Design the closed side of a stacker's cabinet; 300 a year. x runs forward from the fork heel, z up from the floor.

Welded neighbours: deck, top at z 232; crossbeam at x 195, from z 30 up to the deck; bulkhead at x 202; pump shelf, top at z 500; battery ledge, top at z 790; a switch band on the front edge from z 1265 to 1346; mast ties back to x 162; a corner skirt that takes over below z 232 from x 251; a roof sheet from x 246 to 372 above z 1440. A plastic cover's rim starts at (406, 234) and leans back 1.9° up to z 1265.

Screwed on outside:
- light bar: M4 at (298, 760) and (298, 1032), lead with 11 mm grommet at (298, 896)
- sensor bracket: M5 into this part at (290, 1082) and (290, 1174), 20 mm lead holes at (269, 1090) and (269, 1166)
- cover, by tabs that lie against this part's inside and carry the nuts: M5 from outside at (276, 1127) and (333, 291), needing play

The 750 kg truck is slung from both sides at about (311, 1391). Allow twice the static load.

One flat plate can close the side, join deck, bulkhead and roof, and carry the fittings, so it is laser-cut from 7.94 mm S235 and welded in. There are no bends.

The front edge follows the cover's rim 1 mm behind it, with the same 1.9° lean. Below the deck the plate stops at x 248, 3 mm short of the skirt.

The sling passes through an eye 41 mm wide and 48 mm high, cut in the plate itself. The 25 mm of steel above it carries 7.4 kN: 7400 × 41 / 8 over 827 mm³ is 46 MPa. Its corners are rounded, 22 mm at the upper front.

The bracket's holes are tapped M5, since the plate is thick enough for a full thread. The cover's holes are 6.6 mm for M5, because a formed cover varies in size. Edges are broken on both faces.

The plate has no openings but the sling's eye and the fittings' holes. A spare hole of 36 mm at (283, 620), say, would leave the side open next to the pump.

The part in CadQuery (millimetres):

```python
"""Side plate."""

import math
import cadquery as cq

T8 = 7.94
CLEAR = {3: 3.4, 4: 4.5, 5: 5.5, 6: 6.6, 8: 9, 10: 11, 12: 13.5}
SIDE_BACK, SIDE_TOP, SIDE_FRONT = 158, 1440, 372
SKIRT_BACK = 251
DECK_TOP = 232
LIGHT_X = 298
LIGHT_Z = 896
LIGHT_SCREWS = 136
SIDE_SENSOR_Z = 1128
SIDE_SENSOR_SCREWS = [(290, SIDE_SENSOR_Z - 46), (290, SIDE_SENSOR_Z + 46)]
SIDE_SENSOR_CABLES = [(269, SIDE_SENSOR_Z - 38), (269, SIDE_SENSOR_Z + 38)]
LEAD_HOLE = 11
CABLE_HOLE = 20
COVER_AT = (406, 234)
COVER_LEAN = 1.9
COVER_HEIGHT = 1031
UPPER_TAB_Z = 897
UPPER_TAB_SCREW = -100
LOWER_TAB_Z = 100
LOWER_TAB_SCREW = (-71, 41)
ROOF_BACK = 246
SIDES = (-1, 1)


def tan(a):
    return math.tan(math.radians(a))


COVER_PLACE = cq.Location((COVER_AT[0], 0, COVER_AT[1]), (0, 1, 0), -COVER_LEAN)


def on_cover(x, z):
    """(x, z) of a point that is given in the leaning cover's coordinates."""
    spot = (COVER_PLACE * cq.Location((x, 0, z))).toTuple()[0]
    return spot[0], spot[2]


COVER_SCREWS = [on_cover(UPPER_TAB_SCREW, UPPER_TAB_Z), on_cover(LOWER_TAB_SCREW[0], LOWER_TAB_Z - LOWER_TAB_SCREW[1])]

foot, knee = COVER_AT[0] - 1, COVER_AT[1] + COVER_HEIGHT

plate = (
    cq.Workplane("XZ")
    .polyline([
        (SIDE_BACK, 12), (198, 12), (215, 30), (SKIRT_BACK - 3, 30), (SKIRT_BACK - 3, DECK_TOP), (foot, DECK_TOP),
        (foot - (knee - DECK_TOP) * tan(COVER_LEAN), knee), (SIDE_FRONT, knee + 2), (SIDE_FRONT, SIDE_TOP),
        (ROOF_BACK - 3, SIDE_TOP), (232, 1428), (SIDE_BACK, 1393),
    ])
    .close()
    .extrude(T8)
    .edges("|Y").edges("<X").edges(">Z").fillet(10)
    .edges("|Y").edges("<Z").fillet(12)
)

lifting_eye = (
    cq.Workplane("XZ")
    .center((291 + 332) / 2, (1367 + 1415) / 2)
    .rect(332 - 291, 1415 - 1367)
    .extrude(T8)
    .edges("|Y and (<X or <Z)").fillet(10)
    .edges("|Y").edges(">X").edges(">Z").fillet(22)
)

result = (
    plate.cut(lifting_eye)
    .pushPoints([(LIGHT_X, LIGHT_Z)]).circle(LEAD_HOLE / 2).cutBlind(T8)
    .pushPoints(SIDE_SENSOR_CABLES).circle(CABLE_HOLE / 2).cutBlind(T8)
    .pushPoints([(LIGHT_X, LIGHT_Z + s * LIGHT_SCREWS) for s in SIDES]).circle(CLEAR[4] / 2).cutBlind(T8)
    .pushPoints(SIDE_SENSOR_SCREWS).circle(5 / 2).cutBlind(T8)
    .pushPoints(COVER_SCREWS).circle(CLEAR[6] / 2).cutBlind(T8)
)
```
